This is the light-shielding wall of a conical lampshade on a wall lamp's movable arm. It wraps two hoops of 2.5 mm steel wire, whose centre lines have radii of 58.15 mm at the top and 98.15 mm at the bottom, 247.1 mm apart in height. It ends at the hoops, where cloth tape binds it to them. On the axis, 97 mm below the top hoop, sits the centre of a bulb's globe, 60 mm across and up to 60 W, which must have at least 25 mm of air. The shade may be 220 mm across at most. Weight counts: every 10 g here adds about 0.05 N m to what the arm must hold. The room is dry, and 10,000 are needed a year.

Weight settles the material. Linen-weave cloth laminated to PVC film, 0.4 mm thick together, keeps the wall at about 70 g, and the film makes it stiff enough to stand between two hoops with no ribs.

A cone unrolls to a flat sector, so I cut it on a steel-rule die, roll it and glue the seam. The slant is 250.3 mm, from hoop to hoop. The ends overlap by 10 degrees, which is 10 mm at the top and 17 mm at the bottom. Over the last 60 degrees before the seam, the outer end eases outward by about 0.5 mm, so it rides over the inner end with room for glue. The shade stays near 201 mm across.

The globe has 44 mm of air. How warm the PVC gets with a hot 60 W bulb is still to be tested.

The part in OpenSCAD (millimetres):

```openscad
// Shade wall. z runs down the shade's axis, and the top hoop's centre line lies at z = 15.45.
// The inner end lies at +x; the outer end laps it and is glued there.

$fn = 360;
eps = 0.01;

SHADE_TOP_D = 120;
SHADE_D = 200;
SHADE_H = 250;
SHADE_Z = 14;  // where the shade's top rim lies in z
// cloth with its backing, which ends at the hoops, and the frame's wire
WALL_T = 0.4;
WIRE = 2.5;
LAP = 10;  // degrees of glued overlap at the seam, 10 mm at the top
RISE = 60;
RISE_FLAT = 0.55;
TAPE_T = 0.2;
ROLL_R = WIRE / 2 + TAPE_T;
TOP_HOOP = [SHADE_TOP_D / 2 - ROLL_R - WALL_T, SHADE_Z + ROLL_R];
BOTTOM_HOOP = [SHADE_D / 2 - ROLL_R - WALL_T, SHADE_Z + SHADE_H - ROLL_R];
SLANT = (BOTTOM_HOOP - TOP_HOOP) / norm(BOTTOM_HOOP - TOP_HOOP);
OUTWARD = [SLANT.y, -SLANT.x];

inner = OUTWARD * (WIRE / 2);
outer = OUTWARD * (WIRE / 2 + WALL_T);

module section() {
    polygon([TOP_HOOP + inner, BOTTOM_HOOP + inner, BOTTOM_HOOP + outer, TOP_HOOP + outer]);
}

module wall() {
    rotate_extrude(angle = 360 - RISE) section();
}

module flat() {
    translate([0, RISE_FLAT + eps, 0])
        rotate([90, 0, 0])
            linear_extrude(RISE_FLAT + 2 * eps) section();
}

module lap() {
    translate([0, RISE_FLAT, 0])
        rotate_extrude(angle = RISE + LAP) section();
}

union() {
    wall();
    rotate([0, 0, -RISE]) {
        flat();
        lap();
    }
}
```
